A steel guard keeps rubble off the hydraulic cylinder on top of a robot's arm. The guard needs firm seats on the cylinder's barrel; this part is one such seat.

From the cylinder's axis:

- barrel: 120 mm outside diameter, steel, and it must not be drilled
- guard: 4 mm sheet, its flat underside 66 mm from the axis and flat for 46 mm to each side of the middle
- the guard is held by two M8 × 12 screws, 72 mm apart across the barrel, put in from above
- rubble falls on the guard and its load passes through here
- outdoors, with water and dust
- 80 seats a year

Since the barrel may not be drilled, the threads have to be in a block that is welded on. The block is a profile laser-cut from 20 mm S355 plate and stood across the barrel, so its curved seat comes straight from the cut.

The seat has the barrel's radius of 60 mm, and rubble presses it onto the tube over its full width. The top is flat, 66 mm from the axis, and 92 mm wide. That is as far as the guard's underside stays flat, so the block keeps off the bends.

Over the crown only 6 mm of steel remains, too little for a thread. At the screws, 36 mm out, the barrel has curved away and 18 mm remains. The M8 holes are 14 mm deep there, which leaves just over 1 mm above the barrel at their inner edge. A 12 mm screw through the 4 mm guard uses 8 mm of thread.

The model, in CadQuery:

```python
"""Barrel saddle."""

import cadquery as cq

TUBE_D = {100: 120, 110: 130, 120: 140, 140: 160, 150: 175}  # by the bore
GUARD_T = 4
BARREL_GUARD = (75, 70, 60, 790)
SADDLE_T = 20
SADDLE_SCREWS = 72

seat = TUBE_D[100] / 2
low, top = seat / 2, BARREL_GUARD[1] - GUARD_T

screw_holes = (
    cq.Workplane("XZ", origin=(0, top, SADDLE_T / 2))
    .pushPoints([(s * SADDLE_SCREWS / 2, 0) for s in (1, -1)])
    .circle(8 / 2)
    .extrude(14)
)

result = (
    cq.Workplane("XY", origin=(0, low, 0))
    .box(2 * 46, top - low, SADDLE_T, centered=(True, False, False))
    .cut(cq.Workplane("XY").circle(seat).extrude(SADDLE_T))
    .cut(screw_holes)
)
```
